- Keeps coolant out of a motor's power connector when no cable is on it, and seals the connector to its seat.
- Must stay with the motor when pulled off.
- Datum: the seat's flat face and the connector's axis.
- Seat: 32 square, with a Ø26 opening.
- Connector: plate 31 square and 3 thick, held by four M3 screws 25 apart, tightened to 0.35 N m. Shell Ø25, ending 20 above the plate's underside.
- Taken off and put back by an oily hand, without tools.
- Oil, coolant, up to 90 °C at the seat.
- 20,000 a year.

One moulding in oil-resistant NBR does all three jobs: gasket, strap and cap. The connector's screws trap the gasket, so the cap can't get lost and needs no fastener.

- **Gasket:** 31 mm square and 1 mm thick, with four 3.4 mm screw holes. The light screw torque squeezes it to about 0.8 mm.
- **Cap:** bored 24.4 mm for the 25 mm shell, a stretch of 2.5% that holds and seals it. The skirt reaches 11 mm down the shell, with a wall of 2 mm.
- **Brim:** Ø33.5 stands 2.5 mm beyond the skirt, for a thumb.
- **Strap:** 10 mm wide but only 1.6 mm thick, so it folds easily. It is moulded in an arch from the gasket's edge up to the cap's top, as it lies with the cap closed.

The model, in FreeCAD:

```python
"""Power cap."""

import math
import FreeCAD as App
import Part
from FreeCAD import Vector

LEAD_IN = 0.5
M3_HOLE = 3.4
GASKET_T = 1
GASKET_GAP = 0.8
PLATE_W = 31
PLATE_SCREWS = 25
SHELL_D = 25
POWER_SHELL_H = 20
CAP_D, CAP_H, CAP_GRIP, BRIM_D, BRIM_T = 28.5, 13, 0.6, 33.5, 2
STRAP_W, STRAP_T, STRAP_TOP, STRAP_FOOT, STRAP_ARCH, STRAP_BEND = 10, 1.6, 21, 22.5, 8, 6


def turned(x, y, degrees):
    a = math.radians(degrees)
    return x * math.cos(a) - y * math.sin(a), x * math.sin(a) + y * math.cos(a)


def pattern(x, y, count=4, start=0):
    return [turned(x, y, start + 360 * k / count) for k in range(count)]


RECEPTACLE_SCREWS = pattern(PLATE_SCREWS / 2, PLATE_SCREWS / 2)


def outline(corners):
    """A face through corners (x, y), or (x, y, radius) where they are rounded."""
    points = [Vector(c[0], c[1], 0) for c in corners]
    bends = []  # the points of each corner: one if sharp, three on its arc if rounded
    for i, c in enumerate(corners):
        p = points[i]
        if len(c) < 3:
            bends.append([p])
            continue
        r = c[2]
        u = (points[i - 1] - p).normalize()
        v = (points[(i + 1) % len(points)] - p).normalize()
        half = u.getAngle(v) / 2
        reach = r / math.tan(half)
        middle = p + (u + v).normalize() * (r / math.sin(half) - r)
        bends.append([p + u * reach, middle, p + v * reach])
    edges = []
    for i, bend in enumerate(bends):
        edges.append(Part.LineSegment(bends[i - 1][-1], bend[0]).toShape())
        if len(bend) == 3:
            edges.append(Part.Arc(*bend).toShape())
    return Part.Face(Part.Wire(edges))


def revolved(corners):
    """A round body from its half section, as corners (radius, z)."""
    section = outline(corners)
    section.rotate(Vector(0, 0, 0), Vector(1, 0, 0), 90)
    return section.revolve(Vector(0, 0, 0), Vector(0, 0, 1), 360)


shell_high = POWER_SHELL_H

top, skirt, bore, brim = GASKET_GAP + shell_high + BRIM_T, CAP_D / 2, (SHELL_D - CAP_GRIP) / 2, BRIM_D / 2
root, wall = PLATE_W / 2 + 0.3, bore + 0.5

plate = outline([(x, y, 2.5) for x, y in pattern(PLATE_W / 2, PLATE_W / 2)]).extrude(Vector(0, 0, GASKET_T))
plate = plate.fuse(Part.makeBox(STRAP_W, 2, GASKET_T, Vector(-STRAP_W / 2, -PLATE_W / 2 - 1, 0)))
plate = plate.cut(Part.makeCylinder(bore + LEAD_IN, GASKET_T + 2, Vector(0, 0, -1)))
for x, y in RECEPTACLE_SCREWS:
    plate = plate.cut(Part.makeCylinder(M3_HOLE / 2, GASKET_T + 2, Vector(x, y, -1)))

cover = revolved([(0, top), (brim, top, 0.9), (brim, top - BRIM_T, 0.5), (skirt, top - BRIM_T), (skirt, top - CAP_H, 0.4), (bore + LEAD_IN, top - CAP_H), (bore, top - CAP_H + 1),
                  (bore, top - BRIM_T), (0, top - BRIM_T)])

strap = outline([(-wall, top), (-STRAP_TOP, top, STRAP_ARCH), (-STRAP_FOOT, 0, STRAP_BEND), (-root, 0), (-root, STRAP_T), (STRAP_T + 0.1 - STRAP_FOOT, STRAP_T, STRAP_BEND - STRAP_T),
                 (STRAP_T - 0.1 - STRAP_TOP, top - STRAP_T, STRAP_ARCH - STRAP_T), (-wall, top - STRAP_T)])
# x and y of the outline become y and z
strap.Placement = App.Placement(Vector(-STRAP_W / 2, 0, 0), App.Rotation(Vector(1, 1, 1), 120))
strap = strap.extrude(Vector(STRAP_W, 0, 0))

result = plate.fuse(cover).fuse(strap).removeSplitter()
Part.show(result)
```
